In a miniature gearbox, a fixed steel pin of 1.2 mm (m6) carries two gears. This part holds the pin's lower end in a moulded nylon deck. Heights are from the deck's platform, on the pin's axis.

- The pin slides in from above as the case closes, and ends 1.6 mm below the platform.
- Sideways load from the pin at stall: about 50 N.
- The lower gear turns on the part's upper end, at +0.2 mm. It is steel, greased, and runs at up to 2,100 rpm.
- Another wheel passes beside the part between -1.0 and 0; its tips come within 1.05 mm of the axis.
- The boss under the platform is 4 mm across and ends at -3.5 mm. The hole in it can be sized to suit, but must keep a floor.
- 60,000 a year.

The part is a seat for the pin and a thrust washer in one, so it wants a metal that runs well against steel. Free-cutting brass, turned from bar, does both.

The passing wheel sets the diameter. At 1.9 mm the bush clears its tips by 0.1 mm and still has a wall of about 0.35 mm.

It is 3.1 mm long: 0.2 mm stands above the platform as the gear's thrust face, and 2.9 mm sits in the nylon, which is open toward the passing wheel near the top and leaves a 0.6 mm floor in the boss. The hole in the deck is to be 1.88 mm, for a press fit. A smooth bush does not surely hold in it: the interference is only 0.02 mm, a moulded hole can vary by as much, and nylon relaxes. So the bush has a straight knurl, 2.0 mm over the ridges, from 1.2 to 2.3 mm below the platform. The ridges bite 0.06 mm into the nylon, and still 0.05 mm if the hole is 0.02 mm wide; the rest stays plain, so that the knurl keeps clear of the passing wheel. Its grooves leave a wall of about 0.28 mm, so it is rolled before the bore is made.

The bore is 1.21 mm, because the pin must slide in blind during assembly. A 0.1 mm chamfer at its mouth helps the pin find it, and another outside the lower end starts the bush in its hole.

The model, in CadQuery:

```python
"""Deck bush, drawn upside down: z = 0 is its upper end, the lower gear's thrust face 0.2 mm above the platform, and z runs down into the deck."""

import cadquery as cq

SEAT_PLAY = 0.01
PIN_D = 1.2
BUSH_D = 1.9
DECK_BUSH_LONG = 3.1
SMALL_LEAD_IN = 0.1
DECK_BUSH_PLAIN, BUSH_PLAIN = 1.4, 0.6  # above and below the knurl, which stays under the passing wheel
KNURL_D, KNURL_RIDGES, KNURL_DEEP = 2.0, 20, 0.12  # over the ridges; rolled before the bore is made


def turned(*corners):
    """A solid of revolution about z from (diameter, z) corners."""
    return cq.Workplane("XZ").polyline([(d / 2, z) for d, z in corners]).close().revolve(360, (0, 0, 0), (0, 1, 0))


length = DECK_BUSH_LONG
bore = PIN_D + SEAT_PLAY
knurl_end = length - BUSH_PLAIN

part = turned((bore + 2 * SMALL_LEAD_IN, 0), (BUSH_D, 0), (BUSH_D, DECK_BUSH_PLAIN), (KNURL_D, DECK_BUSH_PLAIN), (KNURL_D, knurl_end), (BUSH_D, knurl_end),
              (BUSH_D, length - SMALL_LEAD_IN), (BUSH_D - 2 * SMALL_LEAD_IN, length), (bore, length), (bore, SMALL_LEAD_IN))

# The knurl's grooves
grooves = (
    cq.Workplane("XY")
    .workplane(offset=DECK_BUSH_PLAIN)
    .polarArray(KNURL_D / 2, 0, 360, KNURL_RIDGES)
    .polygon(4, 2 * KNURL_DEEP)
    .extrude(knurl_end - DECK_BUSH_PLAIN)
)

result = part.cut(grooves)
```
